Between a push button and the latch below it runs a rod, which also carries a small turning cam. Take the lower end of the lid's stud as zero. The rod passes through a 4.2 mm hole there, and its end must be level with zero at rest, just above the latch stem. A spring, 4.5 inside and 5.4 outside, stands on a floor at 1.2 and is 9.4 long at rest; it pushes the rod up with 2 N. The room round it is 5.8 across up to 9.5, then 8.6.

The cam has a 2.6 mm bore and rests on the rod at 11.6, where it must turn easily under about 10 N, even dry. The button's 2.6 mm bore reaches up to 22. A 1 mm pin crosses it at 18.55 and must hold the rod captive, yet let it move 0.5 mm either way. The stroke is 4.4 mm; 500 rods are needed yearly.

The loads are only about 10 N, so free-cutting 303 stainless will do, turned with one milled slot.

From the bottom, a 4 mm shank runs in the stud's hole and fits inside the spring. A 5.5 mm flange, 0.8 thick, takes the spring's push and still enters the 5.8 mm room on the way down. On it stands a thrust face only 3.2 mm across and 0.2 high. The cam rubs there at a mean radius of about 1.45 mm, which keeps friction's lever short.

Above that, a 2.5 mm journal carries the cam and slides in the button. Its slot is 1.2 wide and 2.2 long, so the 1 mm pin has 0.6 mm of travel each way: enough for the cam to ride over the button's teeth while the rod stays captive. The slot leaves 0.65 mm of metal on each side at the middle.

The part in CadQuery (millimetres):

```python
"""Push rod. Its small thrust face lets the cam turn even when dry; its slot lets the cam ride over the cap's teeth.

The cap is the push button. The lower end of the lid's stud, zero in the brief, is at Z = 21 here.
"""

from math import radians, sin
import cadquery as cq

BODY_H = 51.5
EDGE = 0.3
FLANGE_H = 0.8
RIM_H = 4.5
DISH_DEPTH = 10
RIM_GAP = 0.15
STUD_END_Z = 21
LID_Z = BODY_H + RIM_GAP
LID_FLOOR = RIM_H - DISH_DEPTH
CAP_H = 3
PROUD = 2.5
STALK_D = 5.9
TOOTH_LEAD = 7.5
STROKE = 4.4
PIN_D = 1
PIN_WEB = 0.5
CAP_TOP_Z = LID_Z + LID_FLOOR + PROUD
SLOT_W = 1.2
COVER = 1.2
RATCHET_TOP_Z = CAP_TOP_Z - CAP_H - STROKE
PIN_Z = RATCHET_TOP_Z - COVER - PIN_D / 2
VALLEY_Z = PIN_Z - PIN_D / 2 - PIN_WEB
DROP = STALK_D / 2 * sin(radians(TOOTH_LEAD))  # the blades' fall into the cap's valleys, which is the click
RIDGE_Z = VALLEY_Z - DROP
CAM_H = 5.6
JOURNAL_D, ROD_TOP_Z, FLOAT, THRUST_D, THRUST_H, ROD_FLANGE_D, ROD_D = 2.5, 41.8, 0.5, 3.2, 0.2, 5.5, 4
CAM_Z = RIDGE_Z - CAM_H
ROD_FLANGE_Z = CAM_Z - THRUST_H - FLANGE_H
ROD_SLOT_L = PIN_D + 2 * FLOAT


def rod_section():
    rod, flange, thrust, journal = (d / 2 for d in (ROD_D, ROD_FLANGE_D, THRUST_D, JOURNAL_D))
    return (
        cq.Workplane("XZ")
        .polyline([
            (0, STUD_END_Z), (rod, STUD_END_Z), (rod, ROD_FLANGE_Z), (flange, ROD_FLANGE_Z), (flange, CAM_Z - THRUST_H),
            (thrust, CAM_Z - THRUST_H), (thrust, CAM_Z), (journal, CAM_Z), (journal, ROD_TOP_Z), (0, ROD_TOP_Z),
        ])
        .close()
    )


rod = rod_section().revolve(360, (0, 0, 0), (0, 1, 0)).faces("<Z or >Z").edges().chamfer(EDGE)
slot = (
    cq.Workplane("YZ", origin=(0, 0, PIN_Z))
    .slot2D(ROD_SLOT_L + SLOT_W - PIN_D, SLOT_W, 90)
    .extrude(JOURNAL_D, both=True)
)

result = rod.cut(slot)
```
